Design the lid plate of a gel electrophoresis cell. It covers the upper buffer trough and carries the power sockets, so that lifting it cuts the current. Positions are from the plate's centre.

- It lies on the core's top, 340 × 64 mm.
- A tab rises from the core at 180 mm toward each end. It is 32.5 × 4 mm at the lid and about 24 × 2 mm at its tip. The tabs' spacing varies by 1.5 mm either way. Catch them from 5 mm aside.
- Two sockets with M12 × 1.25 threads screw in at one end, 166.5 mm along and 11 mm either side.
- Two skirts, 304 mm long and 5 mm thick, hang below with outer faces 110 mm apart.
- Gas must leave the trough, 304 × 52 mm, but no 12 mm finger may enter.
- Users lift it by the ends, thumbs on the tabs. A hand may press 100 N at 197.5 mm from the centre.
- Users must see through it.
- It meets buffer mist and detergent, at 4 to 55 °C.
- Bench limit: 460 × 170 mm. Quantity: 1,000 a year.

At 1,000 a year a flat plate does not justify a large mould, so the lid is routed from clear 5 mm acrylic, then tapped and polished.

It is 110 mm wide to meet the skirts' outer faces. Its 415 mm length leaves about 25 mm beyond each tab for the fingers.

The tab slots are 34.4 mm long. The one beside the sockets is 5 mm wide and locates the lid, with 0.5 mm of play on each face of the tab. The far one is 8 mm wide and takes up the scatter in spacing. Under each, a 45° funnel opens to 12 mm, so a 2 mm tip is caught from 5 mm off.

Three vent slots, 260 × 4 mm, lie over the trough. They let gas out and are far too narrow for a finger.

The socket holes are threaded through the full sheet, four turns at 1.25 mm pitch.

A 100 N push acts 27.5 mm beyond the core's end. There the socket holes leave 90.5 mm of width: 100 × 27.5 × 6 / (90.5 × 5²) = 7 MPa.

The part in CadQuery (millimetres):

```python
"""Lid."""

import cadquery as cq

SHEET, THICK = 5, 6  # cast acrylic
TROUGH_L = 304
END_X = TROUGH_L / 2 + THICK
HEAD_T = 24
TAB_T = 4
TAB_X = END_X + HEAD_T - TAB_T / 2
LID_L, LID_W, LID_ARCH, LID_R = 415, 110, 9, 12
VENT_L, VENT_W, VENT_PITCH = 260, 4, 15
TAB_SLOT_L, TAB_SLOT_R, TAB_SLOT_W, FAR_SLOT_W = 34.4, 1.6, 5, 8  # the far slot takes up the scatter of the core's ends
FUNNEL_W, FUNNEL_R = 12, 5.5  # under each slot
POLE_X = 166.5
POLE_Y = 11
SOCKET_THREAD = 12

end = LID_L / 2 - LID_ARCH
lid = (
    cq.Workplane("XY")
    .moveTo(-end, -LID_W / 2)
    .lineTo(end, -LID_W / 2)
    .threePointArc((LID_L / 2, 0), (end, LID_W / 2))
    .lineTo(-end, LID_W / 2)
    .threePointArc((-LID_L / 2, 0), (-end, -LID_W / 2))
    .close()
    .extrude(SHEET)
    .edges("|Z")
    .fillet(LID_R)
)
lid = lid.rarray(1, VENT_PITCH, 1, 3).slot2D(VENT_L, VENT_W).cutThruAll()
for x, width in ((TAB_X, TAB_SLOT_W), (-TAB_X, FAR_SLOT_W)):
    slot = (
        cq.Workplane("XY", origin=(x, 0, 0))
        .rect(width, TAB_SLOT_L)
        .extrude(SHEET)
        .edges("|Z")
        .fillet(TAB_SLOT_R)
    )
    lid = lid.cut(slot)
lid = (
    lid.pushPoints([(POLE_X, -POLE_Y), (POLE_X, POLE_Y)])
    .circle(SOCKET_THREAD / 2)
    .cutThruAll()
)

funnel = cq.Sketch().rect(FUNNEL_W, TAB_SLOT_L).vertices().fillet(FUNNEL_R).reset()
for x in (-TAB_X, TAB_X):
    lid = lid.cut(
        cq.Workplane("XY", origin=(x, 0, 0)).placeSketch(funnel).extrude(SHEET, taper=45)
    )

result = lid
```
